- Two steel channels clamp a transformer core's top yoke from both sides. They are bolted together only near their ends. This part joins them in between, so that they can't bow apart, and it keeps the yoke down in its joints.
- Datum: the yoke's middle plane and the channels' top faces, which are level.
- Each channel has an 11 mm hole, 138 mm from the middle plane.
- The yoke's top is 3 mm lower, with an insulating pad on it that fills this step. The yoke bears on the middle 74 mm.
- Boards on the channels leave a notch 44 mm wide, which ends in a half circle of 22 mm radius round each hole.
- Load: a handling jolt that throws the 180 kg yoke up with its own weight, so 880 N on each of two parts.
- Hot oil, up to 105 °C.
- 800 a year.

The part is a flat bar across both channels, bolted down at each end with M10. Its holes are 11 mm, 276 mm apart. In one direction it is a tie between the channels, in the other a beam over the yoke.

The beam decides the thickness. With 880 N on the middle 74 mm, the bending moment is 440 x (138 - 18.5) = 52,600 N mm. A section of 40 x 8 mm then sees 123 MPa, about half of what S235 can take. At 6 mm it would be 219 MPa, almost at yield.

The width of 40 mm and the round ends follow the notches in the boards, with 2 mm to spare all round. Square corners would foul the half circles.

The outline is flat, so it is laser-cut from plate and needs no bending. Paint that withstands oil keeps rust out of the tank.

CAD program (FreeCAD, mm):

```python
"""Yoke tie. Keeps the upper clamps from bowing apart, and holds the top yoke down in its joints."""

import FreeCAD as App
import Part
from FreeCAD import Vector

FLANGE_Y = 138  # line of the holes in the clamps' flanges
YOKE_TIE_W, YOKE_TIE_T = 40, 8
CLEAR = {4: 4.5, 6: 6.6, 10: 11, 12: 13.5, 16: 17.5}

r = YOKE_TIE_W / 2
outline = Part.Wire([
    Part.LineSegment(Vector(r, -FLANGE_Y, 0), Vector(r, FLANGE_Y, 0)).toShape(),
    Part.Arc(Vector(r, FLANGE_Y, 0), Vector(0, FLANGE_Y + r, 0), Vector(-r, FLANGE_Y, 0)).toShape(),
    Part.LineSegment(Vector(-r, FLANGE_Y, 0), Vector(-r, -FLANGE_Y, 0)).toShape(),
    Part.Arc(Vector(-r, -FLANGE_Y, 0), Vector(0, -FLANGE_Y - r, 0), Vector(r, -FLANGE_Y, 0)).toShape(),
])
tie = Part.Face(outline).extrude(Vector(0, 0, YOKE_TIE_T))
for y in (-FLANGE_Y, FLANGE_Y):
    tie = tie.cut(Part.makeCylinder(CLEAR[10] / 2, YOKE_TIE_T + 2, Vector(0, y, -1)))

result = tie
Part.show(result)
```
